A screw tensions the rubber track of a small robot by pushing its idler away. The screw needs something to push against that can also follow a spring by 8 mm when the track goes slack.

Datum: the screw's axis, midway between two frame plates.
- Frame plates: 4 mm thick, inner faces at ±24 mm, each with a lengthwise slot 10.4 mm high and 18.1 mm long on the axis.
- Screw: a 9.95 mm pilot turns in this part. A hexagon, 16 mm across flats, bears on the front; a clip behind leaves 10.7 mm between them.
- Spring: 24 mm outside diameter, presses on the back with 125 N.
- Thrust from the screw: up to 630 N.
- Mud and water.
- Two per robot, 240 a year.

The thrust has to reach both frame plates, and the part has to slide without jamming. A flat plate with a tab at each side does both, and the laser cuts it complete from 10 mm mild steel.

The tabs are 10 mm high in the 10.4 mm slots and end flush with the frame's outer faces at 56 mm. Being 10 mm thick as well, they can tip only about 2 degrees; a 4 mm plate could tip nearly 7 and bind. The thickness also leaves 0.7 mm between hexagon and clip, for the plate's tolerance.

Between the tabs the body is 47.6 × 30 mm, wide enough to seat the 24 mm spring. Beside the 10.3 mm hole, 630 N bends it with 315 × 26 / 328 = 25 MPa. Tumbling takes the burrs off the sliding edges, and zinc plating keeps them from rusting.

CAD program (OpenSCAD, mm):

```openscad
// Tension anchor. Takes the tension screw's thrust; its tabs slide in slots of the frame plates.

$fn = 96;

PLATE = 4;  // thickness of the frame plates
FRAME_OFFSET = 24;  // inner face of the frame plates
FRAME_FACE = FRAME_OFFSET + PLATE;
EYE_PIN_D = 10;
ANCHOR = 10;
ANCHOR_HEIGHT = 30;
ANCHOR_TAB = 10;

module rounded_rectangle(width, height, radius) {
    offset(r = radius)
        square([width - 2 * radius, height - 2 * radius], center = true);
}

module anchor() {
    linear_extrude(height = ANCHOR)
        difference() {
            union() {
                rounded_rectangle(2 * FRAME_OFFSET - 0.4, ANCHOR_HEIGHT, 2);
                square([2 * FRAME_FACE, ANCHOR_TAB], center = true);
            }
            circle(d = EYE_PIN_D + 0.3);
        }
}

anchor();
```
